A toy car's side pod doubles as a dinosaur's hind leg. This is the upper outer shell of the right one. Datum in mm: hip axis, x rearward, z up; y outward from the car's middle.

- The pod's surface is shared with the foot. At y 43: x −40.1 to 4.9, z −26.1 to 4.3 in front and 6.9 behind. At y 14.8: x −42.5 to 6.8, z −26.5 to 4.6 and 7.4.
- The foot fills all below z −13.5. Up to y 41.4 it also fills all ahead of a seam from x −20 (inside) to −25.2 (outside).
- Inner leg: 2.3 × 8 screws at (−32.5, −3) and (−19, −2), joint face y 32, 1.5 under each head. Keep x −5.4 to 4.6 below the axis free for its ribs, up to y 28. Its plate lies within the pod's walls from y 16.9 to 18.9, and the wheel arch's wall must end there. A sleeve 9.6 across stands round the hip axis, also up to y 28.
- Wheel: 38 across, centred at (−2, −24.5).
- A hip axle with a 6 head must enter from outside and seat at y 28.
- 70 N outward pull. 100,000 a year.

Most of the outside is fixed, so the work lies in joining and access. The pod narrows outward on every side. The shell can therefore leave a plain two-plate mould sideways, in red ABS with 1.6 mm walls and one thicker plate.

Two bosses, 4.4 mm across at their ends, reach in to y 32 for the leg's screws. The front one stands on the plate that runs on over the foot, so it can hold the foot too. The worst pull is at the rear edge: it levers 70 × 37.4 / 13.5 = 194 N onto the rear screw. Over about 34 mm² of thread that is 6 MPa. The plate is the weak spot. The front boss pushes back with 70 × 23.9 / 13.5 = 124 N, 7.5 mm ahead of the seam, where the plate alone, 18.5 mm wide, takes the bending. At 1.6 mm thick it would bear 124 × 7.5 / 7.9 = 118 MPa, and ABS yields near 40. So the plate is 3.2 mm thick from its front edge to behind the rear boss. Its inner face meets the slanting seam a little further back, 7.8 mm from the front boss, so it bears 124 × 7.8 / 31.6 = 31 MPa. It cools about four times as slowly as the walls, and so sets the mould's cycle.

The plate grows inward, into the foot's room. The foot's designer is asked to step the face under it in from y 41.4 to y 39.8, and the inside of that wall to y 38.2, so that it stays 1.6 mm thick. Without this step the two shells don't close.

A well 6.6 mm wide at its mouth runs in along the hip axis. The axle's 6 mm head passes through it, and so does the press. A 1.2 mm rib closes the well in front, and the pod's own walls close the other sides. A round tube would leave the corner between the well and the outside solid, up to 4.7 mm thick, with a sink mark. A pocket beside such a tube would be under 0.6 mm wide above the well, too thin for the mould's core. The wheel arch has a radius of 20 mm, about 0.8 mm more than the tyre needs with the draft taken off. A gap in it clears the leg's ribs.

The part in build123d (millimetres):

```python
"""Thigh right.

x runs rearward from the car's front end and z up from the floor, so the brief's datum, the hip axis, lies at HIP.
The part is drawn on the car's left (-y) and mirrored to the right (+y) at the end.
"""

import functools
import math
from build123d import *

WALL = 1.6
RIB_DRAFT = 0.6
RIB = 1.2
GAP = 0.3  # between shells that move
SEAM = 0.15  # between shells that are fixed to each other
FAR = 200  # reach of a cut that runs right through
REAR_AXLE = (102.5, 19)
HIP = (104.5, 43.5)
PILOT_D = 1.95
BOSS_D = 4.4
BODY_HALF = 14.5
LIMB_IN, TRACK, ACCESS_D = BODY_HALF + GAP, 16.9, 6.5
HIP_AXLE_END = 28
POD_OUT, POD_EDGE_R = 43, 1
POD_OUTER = [(64.4, 17.4, 2), (109.4, 17.4, 2), (109.4, 50.4, 2.8), (64.4, 47.8, 2.8)]
POD_INNER = [(62, 17, 2), (111.3, 17, 2), (111.3, 50.9, 2.8), (62, 48.1, 2.8)]
ARCH_R, POD_SEAM_Z, KNEE_SEAM = 20, 30, (79.3, 84.5)  # the seam across the top: x outside, x inside
KNEE_PLATE = (88, 3.2)  # the plate that carries the leg's screws: thick as far as this x, and its thickness
ACCESS_FLOOR = 31
LEG_T = 2
LEG_SCREWS = [(72, 40.5), (85.5, 41.5)]
LEG_BOSS = 32


def tan(degrees):
    return math.tan(math.radians(degrees))


def side(out):
    """Sketch plane (x, z) at this distance to the left of the middle."""
    return Plane.XZ.offset(out)


def outline(corners, plane=Plane.XY, inset=0, eyes=()):
    """The face inside these corners, or inset from them, with a round eye at each (centre, radius)."""
    clockwise = sum(a[0] * b[1] - a[1] * b[0] for a, b in zip(corners, [*corners[1:], corners[0]])) < 0
    with BuildSketch(plane) as face:
        Polygon(*[c[:2] for c in corners[::-1 if clockwise else 1]], align=None)
        if inset:
            offset(amount=-inset, kind=Kind.INTERSECTION)
        for corner in (c for c in corners if len(c) > 2 and c[2] > inset + 0.2):
            fillet(face.vertices().sort_by_distance((*corner[:2], 0))[0], corner[2] - inset)
        for centre, radius in eyes:
            with Locations(centre):
                Circle(radius)
    return face.sketch


def box_corners(a0, a1, b0, b1):
    return [(a0, b0), (a1, b0), (a1, b1), (a0, b1)]


def pillar(plane, at, d, length, taper=RIB_DRAFT):
    """A round boss or core pin that is d across on the plane and narrows along its length."""
    root = Plane(plane.from_local_coords(at), x_dir=plane.x_dir.rotate(Axis((0, 0, 0), plane.z_dir), 33), z_dir=plane.z_dir * length)
    with BuildPart(root) as pin:
        stand = (Align.CENTER, Align.CENTER, Align.MIN)
        if taper:
            Cone(d / 2, d / 2 - abs(length) * tan(taper), abs(length), align=stand)
        else:
            Cylinder(d / 2, abs(length), align=stand)
    return pin.part


def post(plane, at, d, length):
    """A round boss or core pin that is d across at its end on the plane and widens toward its root."""
    return pillar(plane.offset(length), at, d + 2 * abs(length) * tan(RIB_DRAFT), -length)


def pod_outline(out, inset=0):
    """The pod's side outline at this distance out, without its wheel arch."""
    share = (POD_OUT - out) / (POD_OUT - LIMB_IN)
    return outline([(*[a + (b - a) * share for a, b in zip(p, q)],) for p, q in zip(POD_OUTER, POD_INNER)], side(out), inset)


def arch(grow=0, start=LIMB_IN - 1):
    """The room of the rear wheel."""
    return pillar(side(POD_OUT + 1), REAR_AXLE, 2 * (ARCH_R + grow), start - POD_OUT - 1, taper=RIB_DRAFT)


@functools.cache
def pod(wall=0):
    """The side pod, or the hollow behind a wall of this thickness."""
    with BuildPart() as solid:
        loft([pod_outline(LIMB_IN - bool(wall), wall), pod_outline(POD_OUT - wall, wall)], ruled=True)
        if not wall:
            fillet(solid.faces().sort_by(Axis.Y)[0].edges(), POD_EDGE_R)
        add(arch(wall * 0.9, TRACK + LEG_T) if wall else arch(), mode=Mode.SUBTRACT)
    return solid.part


def knee_plate():
    """The room of the thick plate that carries the leg's screws; behind them it thins to the wall."""
    end, thick = KNEE_PLATE
    with BuildPart() as plate:
        extrude(outline([(0, -POD_OUT), (end + 3 * thick, -POD_OUT), (end, thick - POD_OUT), (0, thick - POD_OUT)]), amount=FAR)
    return plate.part


def foot_zone(grow=0):
    """The foot's share of the pod: all below the long seam, and the toe box ahead of the seam across the top."""
    plate = POD_OUT - WALL
    with BuildPart() as zone:
        toe_box = [(0, -plate), (KNEE_SEAM[0] + grow, -plate), (KNEE_SEAM[1] + grow, -LIMB_IN), (KNEE_SEAM[1] + grow, 0), (0, 0)]
        extrude(outline(toe_box), amount=FAR)
        add(knee_plate(), mode=Mode.SUBTRACT)  # the foot's face steps in under the plate
        extrude(outline([(0, 0), (-50, 0), (-50, POD_SEAM_Z + grow - 0.1), (0, POD_SEAM_Z + grow + 0.5)], Plane.YZ), amount=FAR)
    return zone.part


def arch_gap():
    """Where the leg's ribs and sleeve pass through the wheel arch."""
    with BuildPart() as gap:
        corners = box_corners(REAR_AXLE[0] - 3.4, HIP[0] + 4.6, REAR_AXLE[1], HIP[1])
        extrude(outline(corners, side(LIMB_IN)), amount=HIP_AXLE_END + GAP - LIMB_IN, taper=RIB_DRAFT)
    return gap.part


def make_thigh_left():
    with BuildPart() as thigh:
        add(pod())
        add(pod(WALL) - knee_plate(), mode=Mode.SUBTRACT)
        add(foot_zone(SEAM), mode=Mode.SUBTRACT)
        # the well through which the hip axle is pressed: a rib closes its front, the pod's own walls the other sides
        front = HIP[0] - ACCESS_D / 2 - 0.3
        rib = box_corners(front - RIB, front, HIP[1] - 8, HIP[1] + 9)
        add(extrude(outline(rib, side(POD_OUT)), amount=ACCESS_FLOOR - POD_OUT, taper=RIB_DRAFT, mode=Mode.PRIVATE) & pod(WALL / 2))
        add(post(side(POD_OUT), HIP, ACCESS_D + 0.1, HIP_AXLE_END - POD_OUT), mode=Mode.SUBTRACT)
        add(arch_gap(), mode=Mode.SUBTRACT)
        for at in LEG_SCREWS:
            add(post(side(LEG_BOSS), at, BOSS_D, POD_OUT - WALL / 2 - LEG_BOSS))
            add(pillar(side(LEG_BOSS), at, PILOT_D, POD_OUT - WALL - LEG_BOSS), mode=Mode.SUBTRACT)
    return thigh.part


result = mirror(make_thigh_left(), Plane.XZ)
```
